Our pool robot needs ballast low in its flooded hull to lie level in the water: at least 260 g, with its centre 14 mm left of the centre plane.

The place is a flat gap, 3 mm high, between ribs on the hull's floor and the underside of the electronics box, which is screwed down afterwards. Measured from the line through the box's two rear feet, cross ribs limit the ballast to 27 mm forward and 26 mm aft. The hull's walls stand 146 mm either side of the centre plane. The feet pass through the gap on that line, 104 mm left and right, and are 13.1 mm across.

It lies in chlorinated water for the life of the robot and must not rattle or shift. 60,000 a year.

In a gap only 3 mm high, density counts, and bare metal must survive chlorine. A strip of 316 stainless steel does both without a coating that could chip; it is passivated after stamping.

The strip is 48 × 262 × 3 mm. Less its holes that is 36.8 cm³, or about 290 g. The box holds it down without screws, through soft tape. Steel that filled the gap by itself would work only at exact sizes: with sheet and mouldings each out by about 0.1 mm, it would be up to 0.2 mm loose and rattle, or up to 0.2 mm too thick and keep the box off its feet. So the hull's designer is asked to make the ribs under the strip 0.5 mm lower, and soft closed-cell EPDM tape, 1 mm thick and 10 mm wide, goes across its top just inboard of each foot; squeezed into the 0.3 to 0.7 mm that is left, the tape grips the strip.

Two holes of 14 mm go over the feet with 0.45 mm a side and stop it from sliding. To put its centre 14 mm to the left, the holes sit unevenly: 118 mm to one side of the strip's middle and 90 mm to the other. The left end then reaches 145 mm from the centre plane, just inside the wall. But turned end for end the strip would drop over the feet just as well, with its centre 14 mm to the right. So the hull's designer is also asked for a rib on the line of the feet, from 123 to 146 mm right of the centre plane, that stands 8 mm higher than the lowered ribs. It clears the side of the box, at 120 mm, and the right end of a strip laid correctly, at 117 mm. A turned strip lies on it and holds the box about 7 mm off its right feet, which is plain to see. A rib of 2 mm would lift the box by only 1.5 mm, and its screws could pull that down.

Corners are rounded by 4 mm. Outline and holes fall in one stroke of the press.

The part in FreeCAD (millimetres); the model is of the strip alone, without its tape:

```python
"""Trim weight. Lies round two feet of the box, and brings the centre of mass under the centre of buoyancy.

Drawn about the middle of its underside, which lies on the line through the rear feet, 14 left of the robot's centre plane; +x points aft, +y to the right, z up."""

import FreeCAD as App
import Part
from FreeCAD import Vector

SIDES = (1, -1)
BOX_FOOT_XS = (-15, 78)
BOX_FEET = [(x, 104 * s) for x in BOX_FOOT_XS for s in SIDES]
TRIM_WEIGHT, TRIM_WEIGHT_X, TRIM_WEIGHT_Y = (48, 262, 3), BOX_FOOT_XS[1], -14

TRIM_HOLE = 14
TRIM_HOLES = [(0, y - TRIM_WEIGHT_Y) for x, y in BOX_FEET if x == TRIM_WEIGHT_X]

length, width, thickness = TRIM_WEIGHT
weight = Part.makeBox(length, width, thickness, Vector(-length / 2, -width / 2, 0))  # soft tape, 1 thick, goes across the top just inboard of each hole
weight = weight.makeFillet(4, [e for e in weight.Edges if abs(e.Length - thickness) < 1e-6])
for x, y in TRIM_HOLES:
    weight = weight.cut(Part.makeCylinder(TRIM_HOLE / 2, thickness, Vector(x, y, 0)))

result = weight
Part.show(result)
```
